Wanted: the upper half of a clamp that grips an actuator's output rod. Heights are above the rod's axis, widths to each side of it.

The rod's step is 11.2 mm in diameter and 7.1 mm long. Its front 5.1 mm has flats 9.5 mm across, facing up and down. The lower half is an arm whose top face lies 0.4 mm below the axis; on the left, seen from the front, the arm rises as a wall 14.0 mm from the axis, with a 2.7 mm radius at its foot. Two M3 screws, 12 mm long under the head, enter threads in the arm 9.2 mm to each side. They pull 3 kN each, and all of it must reach the rod.

The rod sees 2.55 N m of torque and 11.3 N m of prying. The clamp is hosed weekly. Nothing should rise more than 10 mm above the axis. One per actuator, 1,500 a year.

To put the screws' whole 6 kN on the rod, the cap must never land on the arm. Its underside therefore stays 0.4 mm above the axis, which leaves a 0.8 mm gap.

It is 27.4 mm wide, 0.3 mm clear of the arm's wall, and one lower corner has a 2.7 mm radius to pass the radius at the wall's foot. At 7.1 mm it is as thick as the rod's step is long, because a longer grip resists prying better.

The top is 7.6 mm up, so only 2 mm of metal lies over the rod. That calls for tempered 42CrMo4. It is milled from flat bar and nickel-plated.

Counterbores 2.7 mm deep sink the screw heads to within 0.3 mm of flush and let the 12 mm screws reach 6.7 mm into the arm. They are 6 mm wide and leave walls of about 0.5 mm, which carry nothing. A land in the front part of the seat faces the rod's upper flat with 0.25 mm of play, as a key.

CAD program (CadQuery, mm):

```python
"""Clamp cap."""

import cadquery as cq

EDGE_BREAK = 0.3
CLEARANCE_HOLE = {2.5: 2.9, 3: 3.4}
ROD_STEP_D = 11.2
ROD_FLATS = 9.5
ARM_THICK = 7.1
ARM_HEIGHT = 15.2
ARM_SHORT = 13.7
CLAMP_GAP = 0.8
CLAMP_FLATS, CLAMP_RECESS = ROD_FLATS + 0.5, 2.2  # behind the rod's flats the seat is fully round
CLAMP_STEP_CORNER = 2.7  # matches the radius that the cutter leaves at the foot of the arm's wall
CLAMP_SCREW = 3
CLAMP_SCREW_SPAN = 18.4
CLAMP_COUNTERBORE = 6
CLAMP_COUNTERBORE_DEPTH = 2.7


def to_axis(profile):
    """The section between a profile and the axis."""
    return cq.Workplane("XZ").polyline([(0, profile[0][1]), *profile, (0, profile[-1][1])]).close()


def clamp_land(side, z):
    """The land in the clamp's round seat that faces the rod's upper (1) or lower (-1) flat."""
    return cq.Workplane("XY", origin=(0, side * (CLAMP_FLATS + 1) / 2, z)).rect(ROD_FLATS, 1)


CLAMP_LEAD_IN = [(ROD_STEP_D / 2 + EDGE_BREAK, 0), (ROD_STEP_D / 2 - EDGE_BREAK, 2 * EDGE_BREAK)]  # clears the radius at the rod's shoulder

cap = (
    cq.Workplane("XY", origin=(0, CLAMP_GAP / 2, 0))
    .box(2 * ARM_SHORT, (ARM_HEIGHT - CLAMP_GAP) / 2, ARM_THICK, centered=(True, False, False))
    .edges("|Z").edges("<X").edges("<Y")
    .fillet(CLAMP_STEP_CORNER)
    .cut(cq.Workplane("XY").circle(ROD_STEP_D / 2).extrude(ARM_THICK))
    .union(clamp_land(1, CLAMP_RECESS).extrude(ARM_THICK - CLAMP_RECESS))
    .cut(to_axis(CLAMP_LEAD_IN).revolve(360, (0, 0), (0, 1)))
    .copyWorkplane(cq.Workplane("ZX", origin=(0, ARM_HEIGHT / 2, ARM_THICK / 2)))
    .pushPoints([(0, -CLAMP_SCREW_SPAN / 2), (0, CLAMP_SCREW_SPAN / 2)])
    .cboreHole(CLEARANCE_HOLE[CLAMP_SCREW], CLAMP_COUNTERBORE, CLAMP_COUNTERBORE_DEPTH)
)

result = cap
```
